Behind a breaker's moulded handle, a metal part carries the force of the hand to the switching springs. Radii count from the handle's axis, x from the middle plane.

- Turn by 38.5° on two fixed rivets, 4.5 mm thick, outside side plates whose outer faces are at x ±14.5. The rivets' heads begin at x ±16.85; the case's walls stand at ±18.2.
- Go on from the front when plates and rivets are already in place.
- Hold two tension springs of 1.8 mm wire at x ±8.3, radius 37. Each pulls toward the axis with up to 170 N.
- Fit the handle's saddle, 14.2 mm wide in the direction of swing, which seats at radius 39 and is held by a 2.9 mm screw from inside, 1.8 mm off centre.
- On the way past OFF, press a hardened lever back with an edge at radius 37, 7 mm off centre.
- 20,000 a year.

The springs always pull toward the axis, so the part needs no closed bearings. It is a U of 2 mm steel, 14 mm wide, whose legs end in open forks. They drop over the rivets from the front, and the springs then hold them down. The legs stand 0.2 mm outside the side plates.

Each spring hooks through a pair of 2.2 mm holes in the roof. With the legs taken as hinged, the moment there is 170 × (15.7 - 8.3) = 1,258 N mm. The holes leave 9.6 mm of width, so the stress is 1,258 / 6.4 = 197 MPa.

The roof's own lower edge presses the lever back. Edge and forks both rub, so I stamp the yoke from case-hardening steel, harden it and grind the forks' seats. The spring holes lie close to the bends and are drilled after folding, so that they stay round. A further hole takes the handle's screw.

The part in CadQuery (millimetres):

```python
"""Handle yoke. The operating springs hold its two forks down on the rivets."""

import cadquery as cq

SIDES = (-1, 1)
CLEAR = {2.9: 3.3, 3: 3.5, 4: 4.5, 5: 5.5}  # clearance holes
TAPPING_D = 2.9
PLAY = 0.15
YOKE_T, YOKE_BEND_R, YOKE_R, YOKE_W, YOKE_X, YOKE_FORK = 2, 3, 37, 14, 14.7, -4.5
HANDLE_SCREW_Y, HOOK_HOLE_D, HOOK_HOLE_Y = 1.8, 2.2, 3.5
YOKE_PIVOT_D = 4.5
SPRING_X = 8.3

FORK_HALF = (YOKE_PIVOT_D + PLAY) / 2
YOKE_LEG = [(FORK_HALF, FORK_HALF), (FORK_HALF, YOKE_FORK), (YOKE_W / 2, YOKE_FORK), (YOKE_W / 2, YOKE_R - 5)]
LEG_RADII = (FORK_HALF - 0.02, 0.75, 3.5)
HOOK_HOLES = [(s * SPRING_X, e * HOOK_HOLE_Y) for s in SIDES for e in SIDES]  # each spring hooks through a pair

top, root = YOKE_R + YOKE_T, YOKE_LEG[-1][1]


def arch(half_width, height, radius):
    """A block standing on the roots of the legs, with its two upper edges rounded."""
    return (
        cq.Workplane("XY", origin=(0, 0, root))
        .box(2 * half_width, YOKE_W, height - root, centered=(True, True, False))
        .edges("|Y and >Z")
        .fillet(radius)
    )


# The bent strip
yoke = arch(YOKE_X + YOKE_T, top, YOKE_BEND_R + YOKE_T).cut(arch(YOKE_X, YOKE_R, YOKE_BEND_R))

# The forked legs
leg = (
    cq.Workplane("YZ", origin=(YOKE_X, 0, 0))
    .polyline([(-y, z) for y, z in YOKE_LEG[::-1]] + YOKE_LEG)
    .close()
    .extrude(YOKE_T)
)
for (y, z), radius in zip(YOKE_LEG, LEG_RADII):
    leg = (
        leg.edges("|X")
        .filter(lambda e: abs(abs(e.Center().y) - y) < 1e-3 and abs(e.Center().z - z) < 1e-3)
        .fillet(radius)
    )
yoke = yoke.union(leg).union(leg.mirror("YZ"))

# The handle's screw and the springs' hooks
result = (
    yoke.copyWorkplane(cq.Workplane("XY", origin=(0, 0, top)))
    .pushPoints([(0, HANDLE_SCREW_Y)])
    .hole(CLEAR[TAPPING_D])
    .copyWorkplane(cq.Workplane("XY", origin=(0, 0, top)))
    .pushPoints(HOOK_HOLES)
    .hole(HOOK_HOLE_D)
)
```
